On one side of a tilting turntable head, a 6 mm lock sector sits between the head's cheek and the stub shaft it pivots on. Two identical spacers, one each side of the sector, fill the stack; cheek face to shaft seat is 26 mm.

Everything is centred on the tilt axis:
- 25 mm bores through the 13 mm cheek and the sector;
- a 24.96 mm pilot, 4 mm long, on the stub shaft;
- four M8 screws through the stack, on a 44 mm circle;
- an 8 mm dowel through the stack, 22 mm from the axis and midway between two of the screws;
- opposite it, at 22 mm, an M6 thread in the cheek, to hold the inner spacer before the shaft is fitted.

A clamp nut and lining, 7 mm thick together with 1 mm of float, move between sector and cheek. The stack passes 253 N m. 1,200 pieces a year.

Two equal spacers and the sector make 26 mm, so each is 10 mm thick. The clamp parts and their float use 8 mm of that, which leaves 2 mm to the cheek.

One shape serves both places because each side suits the next piece. One face has a 24.96 mm pilot, 9 mm long. In the outer spacer it passes through the 6 mm sector and enters the inner spacer by 3 mm. The other face has a 25 mm seat, 4.5 mm deep, which takes either that pilot or the shaft's 4 mm one.

The 58 mm disc gives the four M8 screws broad faces to clamp, and friction there carries most of the torque. The dowel hole is 8.1 mm. The M6 head sinks into a 6.5 mm counterbore, so the sector lies flat.

It is turned from C45, drilled, milled for the counterbore and blackened.

The part in FreeCAD (millimetres):

```python
"""Sector spacer."""

import FreeCAD as App
import Part
from FreeCAD import Vector
from math import cos, radians, sin

TRUNNION_D = 58
TRUNNION_PCD = 44
PILOT_D, PILOT_PLAY, PILOT_LENGTH = 25, 0.04, 4
SPACER_T, SPACER_PILOT, SPACER_BORE = 10, 9, 16
STUB_FIT = PILOT_D - PILOT_PLAY
SPACER_FLOOR = SPACER_T - PILOT_LENGTH - 0.5
SECTOR_DOWEL = (8, 35)
SECTOR_DOWEL_AT = (-TRUNNION_PCD / 2, 0)
DOWEL_PLAY = 0.1
SPACER_SCREW_AT = (TRUNNION_PCD / 2, 0)
CLEAR = {2.5: 2.9, 3: 3.4, 4: 4.5, 5: 5.5, 6: 6.6, 8: 9, 10: 11}
COUNTERBORE = (11, 6.5)  # for M6 cap screws


def polar(radius, angle):
    return radius * cos(radians(angle)), radius * sin(radians(angle))


def circle_of(pcd, count, start=0):
    return [polar(pcd / 2, start + 360 * k / count) for k in range(count)]


def outline(points):
    """A flat face with straight sides."""
    return Part.Face(Part.makePolygon(points + points[:1]))


def section(*points):
    """Half the section of a round piece, as (diameter, height)."""
    return outline([Vector(d / 2, 0, z) for d, z in points])


TRUNNION_HOLES = circle_of(TRUNNION_PCD, 4, 45)


def make_sector_spacer():
    pilot, floor = STUB_FIT, SPACER_FLOOR
    profile = section((SPACER_BORE, -SPACER_PILOT), (pilot - 1, -SPACER_PILOT), (pilot, 0.5 - SPACER_PILOT), (pilot, 0), (TRUNNION_D - 1, 0), (TRUNNION_D, 0.5),
                      (TRUNNION_D, SPACER_T - 0.5), (TRUNNION_D - 1, SPACER_T), (PILOT_D + 1.6, SPACER_T), (PILOT_D, SPACER_T - 0.8), (PILOT_D, floor), (SPACER_BORE, floor))
    spacer = profile.revolve(Vector(0, 0, 0), Vector(0, 0, 1), 360)

    def hole(diameter, at):
        return Part.makeCylinder(diameter / 2, SPACER_T + 2, Vector(*at, -1))

    holes = [hole(CLEAR[8], at) for at in TRUNNION_HOLES]
    holes.append(hole(SECTOR_DOWEL[0] + DOWEL_PLAY, SECTOR_DOWEL_AT))
    holes.append(hole(CLEAR[6], SPACER_SCREW_AT))
    holes.append(Part.makeCylinder(COUNTERBORE[0] / 2, COUNTERBORE[1] + 1, Vector(*SPACER_SCREW_AT, SPACER_T - COUNTERBORE[1])))
    for tool in holes:
        spacer = spacer.cut(tool)
    return spacer


result = make_sector_spacer()
Part.show(result)
```
